By hand, an operator shifts a welding torch sideways with an M8 screw, and this is what the fingers turn. The screw's plain end is 6.4 mm thick and stands 13 mm out of the knob's seat, a flat brass thrust plate. A collar on the screw bears on the plate's other side, so this part must also hold the screw endwise, with play that can be set to 0.05 mm. Four M3 screw heads stand on the plate, and their inner edges are 15.6 mm from the axis. The slide carries about 2 kg, level. It sits near the arc's heat. 60 a year.

The end play has to be set at assembly, so the knob must be free to sit anywhere along the shaft. I give it a plain 6.5 mm bore and one M4 set screw from the side: put a 0.05 mm feeler under the knob, push, tighten. The bore is 14 mm deep for a 13 mm shaft end, so the shaft never bottoms first.

At 22 mm across, the knob clears the M3 heads by 4.6 mm and leaves 7.7 mm of wall for the set screw's thread. It is 18 mm high, enough for two fingers, and closed at the top, so dust stays out of the bore.

A plastic knob could soften near the arc. Aluminium does not, and it turns quickly from bar. The edges are chamfered 1 mm where fingers touch, and the part is anodised.

CAD program (CadQuery, mm):

```python
"""Trim knob."""

import cadquery as cq

# Knob body with both rims chamfered
body = cq.Workplane("XY").circle(22 / 2).extrude(18).edges("%CIRCLE").chamfer(1)

# Blind shaft bore from below
bore = cq.Workplane("XY").circle(6.5 / 2).extrude(14)

# Radial screw hole from the +X side into the bore
screw_hole = cq.Workplane("YZ", origin=(0, 0, 7)).circle(4 / 2).extrude(11)

result = body.cut(bore).cut(screw_hole)
```
